A 6002 ball bearing (15 x 32 x 9) at the front of a spindle locates the shaft lengthwise. Something must keep its outer ring in the housing. Datum: the housing's front face, flush with the bearing.

- Housing: round nose of printed plastic, 44 mm outside, solid round the bearing.
- The bearing's inner ring turns, and so does a collar of 20 mm outside diameter in front of it. Neither may be touched.
- A rotating hub passes 5 mm in front of the datum, and a fixed cup of 44.6 mm bore surrounds the nose. Whatever fastens the part must fit in that room too.
- Load: 50 N forward, when someone pulls on the arm. The shaft turns through 90° only.
- Removable, to change the bearing. Quantity: 10 a year.

With 50 N to hold and 5 mm of room, a flat ring is enough. I print it in ABS, flat on the bed, like the housing it sits on; ten a year would not repay a tool.

The bore is 28 mm. It covers the outer 2 mm of the bearing's 32 mm ring all round and clears the turning collar by 4 mm. The outside follows the nose at 44 mm. Three screws on a 38 mm circle carry 17 N each, and their heads stay within the ring's edge.

At 2 mm thick plus 1.8 mm of screw head, it leaves 1.2 mm to the rotating hub. The clearance holes are 2.5 mm for the 2.2 mm screws.

The model, in CadQuery:

```python
"""Bearing cap."""

import cadquery as cq

NOSE_D = 44
NOSE_LAND = 28
CAP_T = 2
CAP_PCD = 38

result = (
    cq.Workplane("XY")
    .circle(NOSE_D / 2)
    .circle(NOSE_LAND / 2)
    .polarArray(CAP_PCD / 2, 90, 360, 3)
    .circle(2.5 / 2)
    .extrude(CAP_T)
)
```
